Two tube connections stand on the flat stainless top of a benchtop chiller. They sweat, and they drip when a tube is pulled. I need one piece round both that catches this liquid and leads it into a hose back to the bath.

Datum: the top's upper face, midway between the ports.

- Ports: 30 mm to either side. Each has an M16 thread through the 1.2 mm top, a 32 mm flange on a 31 mm sealing washer above, and a nut below. Up to 5 mm fits between washer and top.
- Tubes: each plugs level into an elbow on its port. The elbow's mouth is 27 mm from the port's axis and swivels round it.
- Outlet: a 12.5 mm hole in the top, 60 mm behind the datum. A hose of 10 mm bore is pushed on from below and overlaps by 16 mm.
- Room: the bath's lid begins 47 mm in front, and the top ends 92 mm behind.

The liquid is water or water-glycol at −20 to 20 °C. We need 1,500 a year.

The tray has to collect from two ports and empty through one hole behind them, so its outline is a rounded triangle, 122 × 100.5 mm, with the outlet in its tip. Injection moulding in ABS makes basin, port seats and hose tail in one piece, with no joint to leak.

The floor is 2 mm thick and the rim 4 mm high, which leaves a basin 2 mm deep. Each port's seat rises 1.5 mm above the floor, so a shallow puddle doesn't stand against the sealing washer. At 3.5 mm the seats stay within the 5 mm that the ports can clamp.

The tail is 18 mm long and tapers from 10.6 to 10 mm. It passes the 12.5 mm hole, takes the hose's 16 mm overlap and draws from the mould.

Grooves from below leave 2.2 mm in the rim and 2 mm in the seats; left solid, these places would sink as they cool.

The part in FreeCAD (millimetres):

```python
"""Port tray."""

import math

import FreeCAD as App
import Part
from FreeCAD import Vector

ROOT_R = 0.7
PORT_X, PORT_Y = 30, 133
TRAY_R, TRAY_TIP, TRAY_FLOOR, TRAY_BOSS, TRAY_RIM, SPILL_Y, SPILL_FUNNEL = 31, 38.5, 2, 3.5, 4, 193, 0.8
TRAY_RIM_W, TRAY_BOSS_R, TRAY_BLEND = 4, 19, 1
TRAY_GROOVE, SEAT_GROOVES, TRAY_GROOVE_W, TRAY_GROOVE_H = TRAY_R - 2.5, (11.5, 15.5), 2, 1.8
SPILL_HOLE, SPILL_BORE = 12.5, 5.6
STUB_THREAD = 16
HOSE_BORE = 10
BARB_L = 18
SIDES = (1, -1)


def outline(points):
    """A polygon of (radius, z) points; a third number rounds that corner (not the first)."""
    corners = [Vector(p[0], 0, p[1]) for p in points]
    edges = []
    here = corners[0]
    for i in range(1, len(points)):
        corner = corners[i]
        if len(points[i]) == 3:
            radius = points[i][2]
            back = (corners[i - 1] - corner).normalize()
            ahead = (corners[(i + 1) % len(corners)] - corner).normalize()
            half = back.getAngle(ahead) / 2
            start = corner + back * (radius / math.tan(half))
            middle = corner + (back + ahead).normalize() * (radius / math.sin(half) - radius)
            end = corner + ahead * (radius / math.tan(half))
            edges.append(Part.LineSegment(here, start).toShape())
            edges.append(Part.Arc(start, middle, end).toShape())
            here = end
        else:
            edges.append(Part.LineSegment(here, corner).toShape())
            here = corner
    edges.append(Part.LineSegment(here, corners[0]).toShape())
    return Part.Face(Part.Wire(edges))


def turned(profile, at=Vector(0, 0, 0)):
    """Revolves (radius, z) points about the z axis through at."""
    return outline(profile).revolve(Vector(0, 0, 0), Vector(0, 0, 1), 360).translated(at)


def tray_outline(radius, z):
    corners = [Vector(-PORT_X, 0, z), Vector(PORT_X, 0, z), Vector(0, TRAY_TIP, z)]
    # outward normals of the sides that end at each corner
    normals = [Vector(-TRAY_TIP, PORT_X, 0).normalize(), Vector(0, -1, 0), Vector(TRAY_TIP, PORT_X, 0).normalize()]
    edges = []
    for i in range(3):
        corner, following = corners[i], corners[(i + 1) % 3]
        n0, n1 = normals[i], normals[(i + 1) % 3]
        middle = (n0 + n1).normalize()
        edges.append(Part.Arc(corner + n0 * radius, corner + middle * radius, corner + n1 * radius).toShape())
        edges.append(Part.LineSegment(corner + n1 * radius, following + n1 * radius).toShape())
    return Part.Wire(edges)


def tapered(radius, z, height, taper):
    """The tray outline drawn from z over height, narrowing by taper degrees."""
    end_radius = radius - abs(height) * math.tan(math.radians(taper))
    return Part.makeLoft([tray_outline(radius, z), tray_outline(end_radius, z + height)], True, True)


def edges_at(shape, z):
    return [e for e in shape.Edges if abs(e.CenterOfMass.z - z) < 0.01]


def tray_grooves(grow=0.0):
    """The grooves that core the tray's rim and its two seats from below."""
    half, under_seat = TRAY_GROOVE_W / 2 + grow, TRAY_BOSS - TRAY_FLOOR + grow
    height = TRAY_GROOVE_H + grow
    outer, inner = [tapered(TRAY_GROOVE + s * half, 0, height, s * 5) for s in SIDES]
    rim = outer.cut(inner)
    grooves = [rim.makeFillet(ROOT_R, edges_at(rim, height))]
    for s in SIDES:
        for r in SEAT_GROOVES:
            grooves.append(turned([(r - half, 0), (r + half, 0), (r + half - 0.15, under_seat, ROOT_R), (r - half + 0.15, under_seat, ROOT_R)], Vector(s * PORT_X, 0, 0)))
    return Part.makeCompound(grooves)


spill = Vector(0, SPILL_Y - PORT_Y, 0)

tray = tapered(TRAY_R, 0, TRAY_RIM, 2)
tray = tray.cut(tapered(TRAY_R - TRAY_RIM_W, TRAY_RIM, TRAY_FLOOR - TRAY_RIM, 25))
tray = tray.makeFillet(2, edges_at(tray, TRAY_RIM))
for s in SIDES:
    tray = tray.fuse(turned([(0, TRAY_FLOOR), (TRAY_BOSS_R, TRAY_FLOOR), (TRAY_BOSS_R - 1, TRAY_BOSS, 1.5), (0, TRAY_BOSS)], Vector(s * PORT_X, 0, 0)))
tray = tray.removeSplitter()
tray = tray.makeFillet(TRAY_BLEND, edges_at(tray, TRAY_FLOOR))
for s in SIDES:
    tray = tray.cut(Part.makeCone(STUB_THREAD / 2 + 0.25, STUB_THREAD / 2 + 0.35, TRAY_BOSS, Vector(s * PORT_X, 0, 0)))
# spigot of the spill hose
tray = tray.fuse(turned([(0, 1), (SPILL_HOLE / 2, 1), (SPILL_HOLE / 2, 0), (HOSE_BORE / 2 + 0.3, 0, ROOT_R), (HOSE_BORE / 2, -BARB_L), (0, -BARB_L)], spill)).removeSplitter()
tray = tray.cut(turned([(0, TRAY_FLOOR), (SPILL_BORE / 2 + 1.2, TRAY_FLOOR), (SPILL_BORE / 2 + 0.3, TRAY_FLOOR - SPILL_FUNNEL), (SPILL_BORE / 2, -BARB_L), (0, -BARB_L)], spill))
tray = tray.cut(tray_grooves())

result = tray.removeSplitter()
Part.show(result)
```
